Back shell of a toy's handset. Datum: middle of the lower end; y up the handset, z from the back face inward.

- Top shell meets it at z 12: 59 mm wide, straight to y 147, then an 8 mm arch, corners 5 mm. Its bosses, 5.4 mm, reach down to z 20.6 at (±21, 8), (±22.4, 74.8), (±15, 146.3) for 2.6 × 8 mm screws from the back. It has side lips 1.3 mm high, y 12 to 67 and 81 to 138.
- Two C cells, 26.2 × 50 mm, axis z 15.6: one at x 13.25, y 19.7 to 69.7, one at x −13.25, y 13.6 to 63.6. Behind each, a contact plate with its back at y 70.2 takes 7 N.
- Door: 52.8 mm wide, y 13.2 to 69.8, 1.6 thick, with a 22 mm strap to the lower end, a 10 mm hook under the edge at y 70, and an M2.5 × 10 screw at y 6.2, opened often. The screw's head seats at z 2.6 in a post of the door, 8.2 mm, which ends at z 5.2 and takes a 5.4 mm boss by 1 mm. Only the screw's last 4 mm are threaded, z 8.6 to 12.6.
- Circuit board underside at z 20; keys press it near y 129 with 2 N.
- Cord grommet, 6 mm neck, in the arch at z 12.
- 100,000 a year.

It is a 1.8 mm ABS tray, and its ribs, wells and openings follow the direction of opening, so the mould simply opens and shuts.

The cells are loaded through an opening 53.2 mm wide. It runs on to the end wall, 22.4 mm wide, so that the door and its strap lie flush; the screw's boss stands in it, joined to that wall alone. The door's screw is used many times, and threads cut in plastic would wear. A boss therefore takes a brass M2.5 insert from the inside. The hole narrows below it, so tightening the screw pulls the insert onto a shoulder and not out.

Ribs stand 0.2 mm behind the two contact plates and back them up against the 7 N of the cells. A low wall across the shell, open in the middle for the door's hook, stiffens the opening's edge. Two posts reach up to the board under the keys, so it doesn't bend when they are pressed.

Six deep wells take the case screws, and each receives the top shell's boss by 1 mm. Rebates in the long sides take the lips. Half of the grommet's hole is in the arched end.

CAD program (CadQuery, mm):

```python
"""Handset bottom. The back of the handset, with the opening for the cells"""

import math
import cadquery as cq

WALL = 1.8
RIB_DRAFT = 0.6
FIT = 0.2  # play between mouldings that sit in one another
CLEAR_D = 2.9
BOSS_D = 5.4
WELL_D, WELL_OUT_D, WELL_FLOOR, SPIGOT = 5.6, 8.2, 1.6, 1.0  # each boss enters the end of its screw well
LIP_H, LIP_DEPTHS, LIP_PLAY = 1.3, (0.85, 1.6), 0.08  # stepped lip in a seam: its height, and how far its faces lie under the skin
CORNER_R = WALL / 2
BOARD_T = 1.6
BUSH_D = 6
HANDSET_W = 59
HANDSET_L = 147
HANDSET_ARCH = 8
HANDSET_SEAM = 12
KEY_ROWS = (134.6, 124)
KEY_BOARD_Z = 20
CASE_SCREWS, CASE_LIPS = ((21, 8), (15, 146.3), (22.4, 74.8)), ((12, 67), (81, 138))
CELL_X = 13.25
CELL_Z = 15.6
DOOR_Y, DOOR_HALF, DOOR_T, LATCH_W, DOOR_SCREW_Y, DOOR_HOOK_HALF = (13, 70), 26.6, 1.6, 22, 6.2, 5
CAPTIVE_L = 10
INSERT_D, INSERT_L = 3.5, 4  # brass insert for the door's screw
Y = cq.Vector(0, 1, 0)
Z = cq.Vector(0, 0, 1)


def tan(angle):
    return math.tan(math.radians(angle))


def block(x0, x1, y0, y1, z0, z1, draft=0):
    """A block between two corners, narrowing upwards by the draft."""
    base = cq.Workplane("XY", origin=((x0 + x1) / 2, (y0 + y1) / 2, z0))
    return base.rect(abs(x1 - x0), abs(y1 - y0)).extrude(z1 - z0, taper=draft)


def peg(at, way, d, length, draft=0):
    """A round post or hole from a point, narrowing by the draft (widening, if that is negative)."""
    at = cq.Vector(at)
    if draft:
        return cq.Solid.makeCone(d / 2, d / 2 - length * tan(draft), length, at, way)
    return cq.Solid.makeCylinder(d / 2, length, at, way)


def well(at, way, reach=60, hole=CLEAR_D):
    """Socket for the boss, hole for the shank, and the well that the driver goes down."""
    return [peg(at - way * 0.1, way, BOSS_D + FIT, SPIGOT + 0.1), peg(at, way, hole, SPIGOT + WELL_FLOOR + 1),
            peg(at + way * (SPIGOT + WELL_FLOOR), way, WELL_D, reach, -RIB_DRAFT)]


def tie(x, y, lean, width=7, length=6):
    """A web that joins a well to the wall beside it."""
    plane = cq.Plane((x, y, 1), (x, lean, 0), (0, 0, 1))
    return cq.Workplane(plane).center(length / 2, 0).rect(length, width).extrude(HANDSET_SEAM - 1, taper=RIB_DRAFT)


POST_Z = KEY_BOARD_Z + BOARD_T  # the top shell's bosses for board and contacts end here, and those for the case screws 1 mm lower, in their wells
KEY_Y = sum(KEY_ROWS) / 2


def handset_outline(wall=0.0):
    w, top = HANDSET_W / 2 - wall, HANDSET_L - wall / 2
    return (
        cq.Sketch()
        .segment((-w, top), (-w, wall))
        .segment((-w, wall), (w, wall))
        .segment((w, wall), (w, top))
        .arc((w, top), (0, HANDSET_L + HANDSET_ARCH - wall), (-w, top))
        .assemble()
        .vertices()
        .fillet(5 - wall)
    )


def handset_room(wall, r):
    """The handset's shape from the seam down, its floor's edges rounded by r."""
    seam = cq.Plane((0, 0, HANDSET_SEAM), (-1, 0, 0), (0, 0, -1))
    room = cq.Workplane(seam).placeSketch(handset_outline(wall)).extrude(HANDSET_SEAM - wall, taper=1.2)
    return room.faces("<Z").edges().fillet(r)


case_screws = [cq.Vector(s * x, y, POST_Z) for x, y in CASE_SCREWS for s in (1, -1)]

DOOR_SCREW = cq.Vector(0, DOOR_SCREW_Y, 5.2)
INSERT_TOP = DOOR_SCREW + Z * (CAPTIVE_L - SPIGOT - WELL_FLOOR)  # set in from inside, so that the screw draws it onto its shoulder

# Shell, with the bulkhead, the door screw's landing and the ties left standing in its room
landing = peg((0, DOOR_SCREW_Y, DOOR_T + 0.1), Z, WELL_OUT_D + 3.6, DOOR_SCREW.z, 1)
room = handset_room(WALL, CORNER_R).cut(landing)
for s in (1, -1):
    room = room.cut(block(s * (DOOR_HOOK_HALF + 0.4), s * 28, DOOR_Y[1] + 0.3, DOOR_Y[1] + 1.9, 1, HANDSET_SEAM, RIB_DRAFT))
for p, lean in zip(case_screws[2:], (58, 58, 0, 0)):
    room = room.cut(tie(p.x, p.y, lean))
bottom = handset_room(0, 1.2).cut(room)

# Terminal backs, screw wells and posts for the key board
for s in (1, -1):
    bottom = bottom.union(block(s * CELL_X - 3.2, s * CELL_X + 3.2, DOOR_Y[1] + 0.3, DOOR_Y[1] + 1.9, 1, CELL_Z - 1.1, RIB_DRAFT))
for p in case_screws:
    bottom = bottom.union(peg(p, -Z, WELL_OUT_D, p.z - 1, -RIB_DRAFT))
for s in (1, -1):
    bottom = bottom.union(peg((s * 14, KEY_Y, 1), Z, 4.8, KEY_BOARD_Z - 1, RIB_DRAFT))

# Opening for the cells, and the seat of the door with its strap
strap = LATCH_W / 2 + FIT
door_seat = (
    cq.Workplane("XY", origin=(0, 0, -1))
    .polyline([(strap, -2.3), (strap, DOOR_Y[0]), (DOOR_HALF, DOOR_Y[0]), (DOOR_HALF, DOOR_Y[1]),
               (-DOOR_HALF, DOOR_Y[1]), (-DOOR_HALF, DOOR_Y[0]), (-strap, DOOR_Y[0]), (-strap, -2.3)])
    .close()
    .extrude(DOOR_T + 1.1)
    .edges("|Z")
    .fillet(0.6)
)
bottom = (
    bottom.cut(door_seat)
    .cut(block(-DOOR_HALF, DOOR_HALF, *DOOR_Y, 0, WALL + 0.5).edges("|Z").fillet(0.6))
    .cut(block(-strap, strap, WALL + 0.3, DOOR_Y[0] + 1, 0, WALL + 0.1).cut(landing))
    .cut(peg(DOOR_SCREW, -Z, WELL_OUT_D + 0.6, 6, -1))
)

# Boss for the door's screw and its insert
bottom = (
    bottom.union(peg(DOOR_SCREW - Z * SPIGOT, Z, BOSS_D, 2))
    .union(peg(INSERT_TOP, -Z, 2 * INSERT_D - 0.3, INSERT_TOP.z - DOOR_SCREW.z - 1, -RIB_DRAFT))
    .cut(peg(INSERT_TOP, -Z, INSERT_D, INSERT_L))
    .cut(peg(INSERT_TOP, -Z, CLEAR_D, CAPTIVE_L))
)

# Steps in the bottom shell's long sides, for the top shell's lips
x0, x1 = HANDSET_W / 2 - WALL - 0.5, HANDSET_W / 2 - LIP_DEPTHS[0] + LIP_PLAY
for s in (1, -1):
    for y0, y1 in CASE_LIPS:
        bottom = bottom.cut(block(s * x0, s * x1, y0 - 0.3, y1 + 0.3, HANDSET_SEAM - LIP_H - FIT, HANDSET_SEAM + 0.5))

# Screw holes and the cord's hole
for p in case_screws:
    for cutter in well(p, -Z):
        bottom = bottom.cut(cutter)
for s in (1, -1):
    bottom = bottom.cut(peg((s * 14, KEY_Y, KEY_BOARD_Z), -Z, 2.4, KEY_BOARD_Z - WALL, RIB_DRAFT))
bottom = bottom.cut(peg((0, HANDSET_L + HANDSET_ARCH - 3, HANDSET_SEAM), Y, BUSH_D, 4))

result = bottom
```
